- The lower end of a stirrer in a tablet dissolution tester: it joins the drive shaft to the paddle blade.
- Shaft above: 9.5 mm across, with a flat end face. In it is a reamed bore, 6.5 mm across and 11 mm deep, then an M6 thread to 23 mm.
- Blade: 4 mm thick and 19 mm high, standing across the axis, its lower edge level with this part's end and 176 mm below the shaft's face.
- The shaft turns clockwise seen from above, up to 250 rpm.
- Torque: 0.2 N m; 2 N m if this paddle alone jams.
- The blade must run true. It is removed with spanners for cleaning.
- Surroundings: dilute acid and buffer at 37 °C; no crevice should hold medium at the joint, which is 36 mm above the vessel's rim.
- 2,400 a year.

Acid and buffer call for 316 steel. The stem is turned from 9.5 mm bright bar, the same diameter as the shaft, so the surface runs on across the joint, but for a 0.3 mm chamfer at the shoulder.

A thread alone doesn't centre well. Above the shoulder comes a 6.48 mm pilot, 10 mm long, for the 6.5 mm bore, and only then the M6 thread. The flat shoulder sets the stem square. With a right-hand thread the medium's drag tightens the joint, so it needs no lock. The shaft is of 316 too, and 316 galls on itself, so the thread is given a food-grade PTFE paste.

The weakest place is the 4.6 mm relief between pilot and thread. If the shoulder's friction carried nothing, 2 N m would give 105 MPa of shear there, just below what annealed 316 yields at; 0.2 N m gives 10 MPa.

Two flats, 8 mm across, take a spanner just below the joint. The lower end has a slot 4.1 mm wide and 19 mm deep, into which the blade is welded flush with the end. The stem is passivated after welding.

The part in FreeCAD (millimetres):

```python
"""Paddle stem. It stands upright along z; its shoulder, which meets the shaft's face, is at z = -160."""

import FreeCAD as App
import Part
from FreeCAD import Vector

SHAFT_D = 9.5
SHAFT_JOINT = -160
PADDLE_Z = -336
PILOT_D, PILOT_L, STUB_L, JOINT_CHAMFER = 6.5, 10, 21, 0.3  # the pilot below the M6 thread fits the shaft's reamed bore and keeps the paddle true
SPANNER_AF = 8
SPANNER_L = 6
STEM_SPANNER_Z = SHAFT_JOINT - 8
PADDLE_H = 19
PADDLE_T = 4


def section(points):
    """Half a section (radius, z), to be revolved about z."""
    corners = [Vector(r, 0, z) for r, z in points]
    return Part.Face(Part.makePolygon(corners + corners[:1]))


def spanner_flats(z):
    """What is cut from both sides of a rod at this height."""
    return [Part.makeBox(2, SHAFT_D, SPANNER_L, Vector(x, -SHAFT_D / 2, z - SPANNER_L / 2))
            for x in (-SPANNER_AF / 2 - 2, SPANNER_AF / 2)]


r, pilot, neck, top = SHAFT_D / 2, PILOT_D / 2 - 0.01, SHAFT_JOINT + PILOT_L, SHAFT_JOINT + STUB_L
stem = section([(0, PADDLE_Z), (r, PADDLE_Z), (r, SHAFT_JOINT - JOINT_CHAMFER), (r - JOINT_CHAMFER, SHAFT_JOINT), (pilot, SHAFT_JOINT), (pilot, neck - 0.24), (3, neck),
                (2.3, neck), (2.3, neck + 2), (3, neck + 2), (3, top - 0.7), (2.3, top), (0, top)]).revolve(Vector(0, 0, 0), Vector(0, 0, 1), 360)
stem = stem.cut(spanner_flats(STEM_SPANNER_Z))
# slot for the blade
slot_l, slot_w = SHAFT_D + 1, PADDLE_T + 0.1
stem = stem.cut(Part.makeBox(slot_l, slot_w, PADDLE_H, Vector(-slot_l / 2, -slot_w / 2, PADDLE_Z)))

result = stem.removeSplitter()
Part.show(result)
```
